A drone's tank hangs from a frame that also holds its landing legs. The frame is split level through the legs' axes; design one half that serves above and below. Datum: the split plane, on the drone's centre, y forward, in mm.

1. Leg tubes, 30 mm across, lie along y at x ±166.9. They come in from front and rear and end at y 66 and −34.
2. M5 bolts pass through the tubes at y −124, −46, 78 and 156.
3. M6 bolts carry the tank: through the tubes at y −80 and 126, and at (±183.9, ±18). The latter also hold a steel hook plate, 4 mm thick, on each rail's upper face; a toggle on the drone pulls it up.
4. The drone stands on the upper face, 26 mm from the split, with 16 mm pins, 7 mm long, at (±182.3, ±103.3). The tank's bosses meet the lower face at the same distance.
5. The tank's liquid pulls with 850 N in flight, at y 63.
6. Wet with crop chemicals.
7. 10,000 a year.

Turned over about its fore-and-aft axis, a half must match its twin. Every hole is therefore mirrored left to right, and one mould serves both places.

Two rails, 300 mm long and 55 mm wide, follow the leg tubes. Two lower cross rails join them into a ladder. Each rail has half-round seats 102 mm long for the tube ends. The M5 bolts go through the tubes, so the legs can't pull out even if the clamping relaxes.

PA6-GF30 is stiff and mouldable at this size. The walls are 2.8 mm, open toward the split, with cross ribs of the same thickness. Each bolt has its own boss or column, so that tightening doesn't crush the hollow rail. The liquid's 850 N acts ahead of the M6 bolts' middle, so the front two take about 220 N each.

The pin holes narrow to 17.4 mm at the face. Holes of 16.4 mm would locate the drone more closely, but wouldn't always let it drop on by hand: the pins stand 365 mm apart, and 0.4 mm of play covers only 0.11% of that, while PA6-GF30 can grow by 0.2% as it takes up water, about 0.7 mm. From corner to corner, over 419 mm, it grows by 0.8 mm; the 1.4 mm of play covers that and leaves 0.6 mm for errors of moulding and assembly. The drone still sits within 0.7 mm of its place. The rails' outer edges have chamfers of only 3 mm, which leaves 1.5 mm of flat face beside each pin hole.

CAD program (CadQuery, mm):

```python
"""Frame half. Two of these, face to face, clamp the ends of the legs."""

import math
import cadquery as cq

DRAFT = 1.0
CLEAR = {5: 5.5, 6: 6.6}  # ISO 273 medium clearance holes
BOTH = (1, -1)


def sin(degrees):
    return math.sin(math.radians(degrees))


def cos(degrees):
    return math.cos(math.radians(degrees))


def tan(degrees):
    return math.tan(math.radians(degrees))


def grid(u, v):
    return [(a * u, b * v) for a in BOTH for b in BOTH]


def pad(places, length, width, start, end, radius=0, draft=DRAFT, edge=0):
    """Blocks that narrow by their draft from start to end, where they may have a chamfered edge."""
    depth = abs(end - start) - edge
    levels = [(start, 0), (start + math.copysign(depth, end - start), depth * tan(draft))]
    if edge:
        levels.append((end, levels[1][1] + edge))
    sections = []
    for height, inset in levels:
        section = cq.Sketch().rect(length - 2 * inset, width - 2 * inset)
        if radius:
            section = section.vertices().fillet(radius - inset)
        sections.append(section.moved(cq.Location(cq.Vector(0, 0, height))))
    block = cq.Workplane("XY").placeSketch(*sections).loft(ruled=True).val()
    return cq.Workplane("XY").pushPoints(places).eachpoint(lambda place: block.moved(place), True)


def boss(places, d, start, end, draft=DRAFT):
    """Round bosses or cored holes, d across at start and narrower by the draft at end."""
    depth = abs(end - start)
    cone = cq.Solid.makeCone(
        d / 2, d / 2 - depth * tan(draft), depth, cq.Vector(0, 0, start), cq.Vector(0, 0, end - start)
    )
    return cq.Workplane("XY").pushPoints(places).eachpoint(lambda place: cone.moved(place), True)


MOTOR_X, MOTOR_Y, ARM_ANGLE = 635, 624, 49
FOOT_X = -690
FRAME_Z, FRAME_HALF = 434, 26  # the spray module's frame
FOOT_PIN = 16
FEET = grid(MOTOR_X + FOOT_X * cos(ARM_ANGLE), MOTOR_Y + FOOT_X * sin(ARM_ANGLE))
MODULE_Y = 16  # its middle lies ahead of the rotors' middle
LEG_D = 30
LEG_X = 299
LEG_LEAN = 17.5
LEG_TOP = (FRAME_Z - LEG_D / 2) / cos(LEG_LEAN)
RAIL_X = LEG_X - LEG_TOP * sin(LEG_LEAN)
LEG_BOLTS, HANGERS = (62, -62, 140, -140), (110, -96)
RAIL_HALF, RAIL_END, TIE_RAIL_Y, FRAME_WALL = 26, 150, 62, 2.8
RAILS = [(s * (RAIL_X + 1.5), MODULE_Y) for s in BOTH]
TIE_RAILS = [(0, MODULE_Y + s * TIE_RAIL_Y) for s in BOTH]
TANK_BOLTS = grid(RAIL_X + 17, 18)  # they also hold the hook plates down, close to the toggles
HANGER_BOLTS = [(s * RAIL_X, MODULE_Y + y) for s in BOTH for y in HANGERS]  # through the legs, before and behind the liquid's centre
ROOF_BOLTS = TANK_BOLTS + HANGER_BOLTS
FRAME_BOLTS = [(s * RAIL_X, MODULE_Y + y) for s in BOTH for y in LEG_BOLTS]
RIBS = TIE_RAILS + [(0, MODULE_Y + y) for y in HANGERS] + [(0, s * 18) for s in BOTH]

roof = FRAME_HALF - FRAME_WALL
rail_width, rail_length = 2 * RAIL_HALF + 3, 2 * RAIL_END

half = (
    cq.Workplane("XY")
    .union(pad(RAILS, rail_width, rail_length, 0, FRAME_HALF, radius=8, edge=3))  # leaves a flat rim outside the pin holes
    .union(pad(TIE_RAILS, 2 * (RAIL_X - 12), 30, 0, FRAME_HALF - 5, edge=3))
)

cavity = (
    cq.Workplane("XY")
    .union(
        pad(
            RAILS,
            rail_width - 2 * FRAME_WALL,
            rail_length - 2 * FRAME_WALL,
            0,
            roof,
            radius=8 - FRAME_WALL,
            edge=2.5,
        )
    )
    .union(pad(TIE_RAILS, 2 * (RAIL_X - RAIL_HALF), 24.4, 0, roof - 5, edge=1.5))
    .cut(pad(RIBS, 420, 2.8, FRAME_HALF, 0, draft=0.6))
    .cut(boss(FRAME_BOLTS, 12, FRAME_HALF, 12))
    .cut(boss(HANGER_BOLTS, 14, FRAME_HALF, 12))
    .cut(boss(TANK_BOLTS, 14, FRAME_HALF, 0))
)
half = half.cut(cavity)

for s in BOTH:
    legs = (
        cq.Workplane("XZ", origin=(0, MODULE_Y + s * 48, 0))
        .pushPoints([(RAIL_X, 0), (-RAIL_X, 0)])
        .circle(LEG_D / 2)
        .extrude(-s * (RAIL_END + 1 - 48))
    )
    half = half.cut(legs)

half = (
    half.cut(boss(FRAME_BOLTS, CLEAR[5] + 0.4, 10, FRAME_HALF, draft=0.6))
    .cut(boss(ROOF_BOLTS, CLEAR[6] + 0.6, 0, FRAME_HALF, draft=0.6))
    .cut(boss(FEET, FOOT_PIN + 1.7, roof - 6, FRAME_HALF))  # 1.4 of play at the face, as wet nylon grows
)

result = half
```
